We need the outer length of a survey drone's right wing, between the middle panel and the wing tip. Distances run outboard from the inner joint, and aft and up from the tip spar's axis.

- Length 365 mm. The chord falls from 238 mm (72 ahead of the spar) to 119 mm (all behind the spar's line, starting 59 aft). The section is 12% thick.
- The 12 mm aluminium tip spar enters from the inner end and stops 191 out. It is fixed in the middle panel.
- The aileron's outer part takes the trailing edge as far as 201 out. Its hinge line is 118 aft and 5.5 down. Two hinge shanks, 3 mm in diameter and 18 mm long from that line, sit at 50 and 175 out and slope down 6 degrees aft. Each begins with a knuckle 5 mm wide and 3.6 mm deep, which reaches 3 mm ahead of the line.
- A navigation light with a 14 mm flange and an 8 mm body goes in from below, 327 out and 50 aft.
- Air load about 60 N at 4 g.
- -10 to 40 °C, showers.
- 24 a year.

At the wing's outer end the loads are small and every gram is carried at full span, so the skin is only 0.9 mm. It tapers and curves in both directions, which suits sintered PA12 at this number; it is then filled and painted.

Three ribs hold the section. The inner two carry collars for the tip spar, bored 12.4 mm so the plastic can grow along the metal, with 2 mm of room past the spar's end. Beyond the spar the short closed section carries itself. Stringers under the upper skin run as far as the second rib, where bending is greatest.

An 8 mm spigot at the inner end plugs into the middle panel and gives the glue its area. The hinge sockets are 3.2 mm holes in bosses on small webs. They open into the hollow wing, so powder and spare epoxy can escape. The light has a stepped seat in a boss of its own.

The part in FreeCAD (millimetres):

```python
"""Right outer panel, drawn as the left one and mirrored at the end.

The origin is the aircraft's: in the finished part the inner joint is at x -935 and outboard is toward -x;
the tip spar's axis is at y 604, z 316, with y aft and z up.
"""

import math
import FreeCAD as App
import Part
from FreeCAD import Vector

GLUE = 0.15
SLIDE = 0.2
WING = [(30, 405, 772, 0.85, 3.1), (55, 407, 773, 0.95, 3), (75, 419, 773, 0.99, 2.6), (95, 437, 770, 1, 1.65), (125, 446, 768, 1, 1.13),
        (165, 450, 768, 1, 1.02), (215, 454, 768, 1, 1), (440, 472, 768, 1, 1), (700, 497, 768, 1, 1), (950, 535, 770, 1, 1), (1150, 586, 775, 1, 1),
        (1280, 649, 781, 1, 1), (1330, 694, 784, 1, 1), (1348, 728, 785, 1, 1), (1355, 760, 785, 1, 1)]
WING_Z, WING_THICK, WING_CAMBER, WING_RISE, EDGE = 305, 0.12, 0.03, 0.03, 1.2  # trailing edge's height; shares of the chord; trailing edge's thickness
WING_WALL = 0.9
WING_JOINTS = (935, 1300)
WING_SPIGOT = 8


def between(rows, at):
    """The row at `at`, on curves that pass through the given rows and never overshoot them."""
    k = min(max(sum(r[0] <= at for r in rows) - 1, 0), len(rows) - 2)
    step = rows[k + 1][0] - rows[k][0]
    t = (at - rows[k][0]) / step

    def slope(j, i):
        sides = [((rows[n + 1][i] - rows[n][i]) / (rows[n + 1][0] - rows[n][0]), rows[n + 1][0] - rows[n][0]) for n in (j - 1, j) if 0 <= n < len(rows) - 1]
        (p, a), (q, b) = sides[0], sides[-1]
        return 3 * (a + b) / ((a + 2 * b) / p + (2 * a + b) / q) if p * q > 0 else 0

    return [(1 + 2 * t) * (1 - t) ** 2 * rows[k][i] + t * t * (3 - 2 * t) * rows[k + 1][i] + step * t * (1 - t) * ((1 - t) * slope(k, i) - t * slope(k + 1, i))
            for i in range(1, len(rows[0]))]


def stations(start, end, count):
    """Places from start to end."""
    return [start + (end - start) * (k / (count - 1)) for k in range(count)]


def foil_z(foil, y):
    """Underside and back of a four-digit aerofoil at y."""
    le, te, z, rise, camber, up, down = foil
    u = min(max((y - le) / (te - le), 0), 1)
    depth = 2.969 * math.sqrt(u) - 1.26 * u - 3.516 * u ** 2 + 2.843 * u ** 3 - 1.036 * u ** 4
    mid = z + rise * (1 - u) + camber * (1 - ((u - 0.4) / (0.4 if u < 0.4 else 0.6)) ** 2)
    return mid - down * depth - EDGE / 2 * u, mid + up * depth + EDGE / 2 * u


def foil_wire(foil, x, wall=0.0):
    """The aerofoil's outline at x, `wall` under its skin; an inner one ends where the two skins meet."""
    le, end = foil[:2]
    while wall and foil_z(foil, end)[1] - foil_z(foil, end)[0] < 2 * wall + 1:
        end -= 0.1

    def point(t):
        y = le + (end - le) * t * t
        return Vector(x, y, foil_z(foil, y)[t > 0])

    points = [point(t) + (point(t + 1e-4) - point(t - 1e-4)).cross(Vector(1, 0, 0)).normalize() * wall for t in stations(-1, 1, 21)]
    skin = Part.BSplineCurve()
    skin.interpolate(Points=points, Parameters=[float(k) for k in range(21)])
    return Part.Wire([skin.toShape(), Part.makeLine(points[-1], points[0])])


def wing_foil(x):
    le, te, up, down = between(WING, x)
    chord = te - le
    return le, te, WING_Z, WING_RISE * chord, WING_CAMBER * chord, up * WING_THICK * chord / 2, down * WING_THICK * chord / 2


def blade(foil_at, places, wall=0.0):
    """A smooth body along x through a wing's or tail's aerofoils."""
    return Part.makeLoft([foil_wire(foil_at(x), x, wall) for x in places], True, False, False, 8)


def box(x0, x1, y0, y1, z0, z1):
    return Part.makeBox(abs(x1 - x0), abs(y1 - y0), abs(z1 - z0), Vector(min(x0, x1), min(y0, y1), min(z0, z1)))


def rod(start, end, d):
    way = Vector(*end) - Vector(*start)
    return Part.makeCylinder(d / 2, way.Length, Vector(*start), way)


def post(x, y, z0, z1, d):
    return rod((x, y, z0), (x, y, z1), d)


TIP_SPAR_Y, TIP_SPAR_Z, TIP_SPAR_D, TIP_SPAR_X, SPAR_END_ROOM = 604, 316, 12, (650, 1126), 2
RIB_T, RIB_RIM, WING_RIBS = 1.2, 3.5, (1025, 1120, 1210)
STRINGER_T, STRINGER_H = 0.9, 6.5
STRINGERS = [(593, 935, 1121), (625, 935, 1121), (657, 935, 1121)]
LIGHT_AT = (1262, 654, 304)
AILERON_X, AILERON_Y, AILERON_Z = (765, 1135), 722, 310.5  # its ends and hinge line
AILERON_HINGES, AILERON_DROOP = (985, 1110), 6  # hinges' places and their slope aft
HINGE_D, HINGE_REACH, KNUCKLE, HINGE_GAP, END_GAP = 3, 18, (5, 3, 3.6), 0.5, 1  # knuckle: width, reach to its shoulder, depth


def along_x(x0, x1, y, z, d):
    return rod((x0, y, z), (x1, y, z), d)


def along_y(x, y0, y1, z, d):
    return rod((x, y0, z), (x, y1, z), d)


def prism_x(x0, x1, corners):
    """A (y, z) outline drawn out from x0 to x1."""
    points = [Vector(x0, y, z) for y, z in corners]
    return Part.Face(Part.makePolygon(points + points[:1])).extrude(Vector(x1 - x0, 0, 0))


def windows(foil, x0, x1, spans):
    """Lightening holes through a rib, one for each (from, to) along the chord."""
    holes = []
    for y0, y1 in spans:
        if y1 - y0 > 14:
            edges = [(y, *foil_z(foil, y)) for y in stations(y0, y1, 3)]
            rim = min(RIB_RIM, min(high - low for _, low, high in edges) / 3.5)
            holes.append(prism_x(x0, x1, [(y, low + rim) for y, low, _ in edges] + [(y, high - rim) for y, _, high in edges[::-1]]))
    return holes


def wing_windows(x, x0, x1):
    foil = wing_foil(x)
    le = foil[0]
    spans = [(le + 16, 592), (616, 694)] if x < TIP_SPAR_X[1] + 10 else [(le + 14, 722)]
    return windows(foil, x0, x1, spans)


def wing_rib(x):
    return box(x, x + RIB_T, 400, 800, 270, 350).cut(wing_windows(x, x - 1, x + RIB_T + 1))


def notch(grow=0.0):
    """The room that the aileron takes out of its panel."""
    return box(AILERON_X[0] - END_GAP - grow, AILERON_X[1] + END_GAP + grow, AILERON_Y - HINGE_GAP - grow, AILERON_Y + 120, AILERON_Z - 30, AILERON_Z + 30)


def hinge_place(x):
    return App.Placement(Vector(x, AILERON_Y, AILERON_Z), App.Rotation(Vector(1, 0, 0), -AILERON_DROOP))


def hinge_sockets():
    """The sockets of the aileron's hinges in its panel: bosses on webs, and their holes with a lead-in and a pocket for the knuckle."""
    wide, shoulder, deep = KNUCKLE
    bore, end = HINGE_D + 0.2, 1 - HINGE_REACH
    boss = [along_y(0, 0, end, 0, bore + 2.4), box(-RIB_T / 2, RIB_T / 2, 0, end, -12, 12), box(-wide / 2 - 1.4, wide / 2 + 1.4, 0, -shoulder - 1.2, -12, 12)]
    hole = [along_y(0, 0, -HINGE_REACH - 0.5, 0, bore), box(-wide / 2 - SLIDE, wide / 2 + SLIDE, 1, -shoulder, -deep / 2 - SLIDE, deep / 2 + SLIDE),
            Part.makeCone(bore / 2 + 0.3, bore / 2 - 0.2, 1, Vector(0, -shoulder, 0), Vector(0, -1, 0))]
    return [[shapes[0].fuse(shapes[1:]).transformed(hinge_place(x).toMatrix()) for x in AILERON_HINGES] for shapes in (boss, hole)]


def wing_spigot(x):
    return Part.Face(foil_wire(wing_foil(x), x + 0.4, WING_WALL + GLUE)).extrude(Vector(-WING_SPIGOT - 0.4, 0, 0))


def stringer(y, x0, x1):
    """A blade that hangs from the upper skin along the span."""
    side = y - STRINGER_T / 2
    edge = [Vector(x, side, foil_z(wing_foil(x), y)[1] - WING_WALL - STRINGER_H) for x in stations(x0, x1, 3)]
    outline = Part.makePolygon([*edge, Vector(x1, side, 350), Vector(x0, side, 350), edge[0]])
    return Part.Face(outline).extrude(Vector(0, STRINGER_T, 0))


def wing_panel(x0, x1, keep, cuts):
    """A length of the port wing with its ribs, stringers and spar collars; it plugs into the one before."""
    ribs = [wing_rib(x) for x in WING_RIBS]
    stringers = [stringer(y, a, b) for y, a, b in STRINGERS]
    collars = [along_x(x - 3, x + 4, TIP_SPAR_Y, TIP_SPAR_Z, TIP_SPAR_D + 3) for x in WING_RIBS if x < TIP_SPAR_X[1]]
    bore = along_x(TIP_SPAR_X[0] - SPAR_END_ROOM, TIP_SPAR_X[1] + SPAR_END_ROOM, TIP_SPAR_Y, TIP_SPAR_Z, TIP_SPAR_D + 2 * SLIDE)
    room = blade(wing_foil, stations(x0 + 2, x1 + 1, 9), WING_WALL).cut(ribs + stringers + collars)
    for shape in keep:
        room = room.cut(shape)
    part = blade(wing_foil, stations(x0, x1, 9))
    part = part.fuse(wing_spigot(x0).cut(notch(1.2 + GLUE)))
    part = part.cut(room)
    part = part.cut(wing_windows(x0 + 3, x0 - WING_SPIGOT - 1, x0 + 3))
    return part.cut([bore, *cuts]).removeSplitter()


def make_left_outer_panel():
    sockets, holes = hinge_sockets()
    x, y, z = LIGHT_AT
    keep = [notch(1.2), *sockets, post(x, y, 295, z + 4, 18)]
    cuts = [notch(), *holes, post(x, y, 295, z + 1, 14.4).fuse(post(x, y, 296, z + 5, 8.3))]
    return wing_panel(*WING_JOINTS, keep, cuts)


shape = make_left_outer_panel()

result = shape.mirror(Vector(0, 0, 0), Vector(1, 0, 0))
Part.show(result)
```
